When a branch gives way, a lopper's handles fly together, and this piece has to take the jolt: an estimated 2 J, within about 3 mm. A sustained push of 200 N on each long handle can load it with up to 2.7 kN.

It sits between two steel washers, each 19 mm across and 2 mm thick, whose outer faces are held 12.6 mm apart. A steel strip runs through the stack. Each washer has a slot 9.9 × 6.4 mm for it, centred 2 mm off the washer's axis, and the strip's cranked end must pass through this piece too. One washer rests on the hook. The blade's back, 5.5 mm thick, strikes the other off centre, 2.5 to 8 mm from its axis, on the side opposite the slot's offset. The washers need to stay centred without other fixings and must not rattle. It works outdoors in sun, rain and frost. Plan for 60,000 a year.

EPDM at about 80 Shore A stands up to sun and rain and is stiff enough for a short stop. It is compression moulded, with 0.6 mm rounded edges.

The body is 22 mm across and 12 mm high. Each end has a recess 18.6 mm across and 1.4 mm deep. It grips the 19 mm washer and keeps it centred, and the washer stands proud, so steel meets the jaws and the rubber is not chafed. Between the recess floors there is 9.2 mm of rubber in an 8.6 mm gap. This 0.6 mm of squeeze stops rattling.

A slot of 9.9 × 6.4 mm runs right through, in line with those in the washers, so the cranked strip passes. Under each washer 209 mm² carries the load: 13 MPa on average at 2.7 kN. The blade bears off centre, though, so its washer tilts and presses harder on that side. Even with the load only 2.5 mm off the axis, a linear estimate gives about 21 MPa at the recess's rim, and more if it lies farther out. How far the rubber sinks and recovers under that is to be tested, with the load applied where the blade strikes.

CAD program (FreeCAD, mm):

```python
"""Bumper."""

import FreeCAD as App
import Part
from FreeCAD import Vector

POST_T = 2
POST_W = 9.5
CRANK = 4
BUMPER_D, BUMPER_H, BUMPER_R, BUMPER_RECESS = 22, 12, 0.6, 1.4
DISC_D = 19
DISC_PLAY = 0.2
DISC_SLOT = (POST_W + 2 * DISC_PLAY, POST_T + CRANK + 2 * DISC_PLAY, 0.6)  # passes over the crank

slot_w, slot_h, slot_r = DISC_SLOT
slot = Part.makeBox(slot_w, slot_h, BUMPER_H, Vector(-slot_w / 2, CRANK / 2 - slot_h / 2, 0))
upright = [e for e in slot.Edges if e.BoundBox.ZLength > BUMPER_H / 2]
slot = slot.makeFillet(slot_r, upright)

bumper = Part.makeCylinder(BUMPER_D / 2, BUMPER_H)
rims = [e for e in bumper.Edges if isinstance(e.Curve, Part.Circle)]
bumper = bumper.makeFillet(BUMPER_R, rims)

recess_r = DISC_D / 2 - DISC_PLAY
for z in (0, BUMPER_H - BUMPER_RECESS):
    bumper = bumper.cut(Part.makeCylinder(recess_r, BUMPER_RECESS, Vector(0, 0, z)))
bumper = bumper.cut(slot)

result = bumper
Part.show(result)
```
